- Job: one half of a split kingpin. A wheel's knuckle turns on two of them, from above and below, because the drive shaft passes between.
- Datum: the outer face of the axle's ear, a 12 plate with a 24 bore and three M6 threads on a 42 circle.
- A 0.5 shim lies on that face and sets the bearings.
- Taper roller bearing: bore 17, cone 12 wide, its outer face 21.75 inside the datum. The pin must press on that face.
- A seal for a 24 shaft runs between 14 and 21 inside the datum.
- The bearing needs fresh grease from outside, through an M8 × 1 nipple.
- Loads: 4.6 kN across, taken on the safe side at 10 beyond the cone's outer face; 5.5 kN outward along the axis.
- Mud, water, salt.
- 1,200 a year.

Bearing seat, spigot and flange must run true to each other, so I turn them in one chucking from 42CrMo4 bar.

The 24 spigot does two jobs: it locates in the ear and carries the seal's lip. Its shoulder, 22.25 from the flange, presses on the cone, so changing the shim sets the bearing. A 17 journal, 12 long, carries the cone.

The journal's root is the weakest section. With a 7 bore it has 0.47 cm³, and 4.6 kN at 10 gives 46 N m, or 98 MPa, low for this steel.

The flange is 56 across and 8 thick. Its three screws share the outward 5.5 kN, 1.8 each. Grease goes from the nipple's thread down the 7 bore, back through the rollers and out under the seal, taking dirt with it. The pin is zinc-plated.

The part in FreeCAD (millimetres):

```python
"""Kingpin. The flange bears on its shim, z = 0; the spigot's shoulder presses on the bearing's cone. Grease runs down the bore, back through the rollers and out under the seal."""

import FreeCAD as App
import Part
from FreeCAD import Vector
from math import cos, radians, sin

EAR_Z = 69
EAR_T = 12
EAR_OUT = EAR_Z + EAR_T
SHIM_T = 0.5
KINGPIN_D, KINGPIN_SPIGOT, KINGPIN_PCD, KINGPIN_FLANGE = 56, 24, 42, 8
TAPER_BORE = 17
TAPER_W = 13.25
TAPER_SEAT = 46
NIPPLE_THREAD = 9
CLEAR = {3: 3.4, 4: 4.5, 5: 5.5, 6: 6.6, 8: 9, 10: 11}  # ISO 273 clearance holes


def bolt_circle(pcd, count=4, start=45, u=0, v=0):
    return [(u + pcd / 2 * cos(radians(start + k * 360 / count)), v + pcd / 2 * sin(radians(start + k * 360 / count))) for k in range(count)]


def turned(profile):
    """Revolves corners (diameter, z) about z; a third number chamfers that corner."""
    points, corners = [Vector(c[0] / 2, 0, c[1]) for c in profile], []
    for k, (corner, point) in enumerate(zip(profile, points)):
        beside = (points[k - 1], points[(k + 1) % len(points)])
        corners += [point + (p - point).normalize() * corner[2] for p in beside] if len(corner) == 3 else [point]
    face = Part.Face(Part.makePolygon(corners + [corners[0]]))
    return face.revolve(Vector(0, 0, 0), Vector(0, 0, 1), 360)


shoulder, thread_end = TAPER_SEAT + TAPER_W - EAR_OUT - SHIM_T, KINGPIN_FLANGE - NIPPLE_THREAD
pin = turned([(7, shoulder - 12), (TAPER_BORE - 0.02, shoulder - 12, 1), (TAPER_BORE - 0.02, shoulder), (KINGPIN_SPIGOT - 0.04, shoulder, 0.5),
              (KINGPIN_SPIGOT - 0.04, 0), (KINGPIN_D, 0, 0.5), (KINGPIN_D, KINGPIN_FLANGE, 1), (8, KINGPIN_FLANGE), (8, thread_end), (7, thread_end)])  # M8x1
for x, y in bolt_circle(KINGPIN_PCD, 3, 0):
    pin = pin.cut(Part.makeCylinder(CLEAR[6] / 2, KINGPIN_FLANGE + 2, Vector(x, y, -1)))

result = pin
Part.show(result)
```
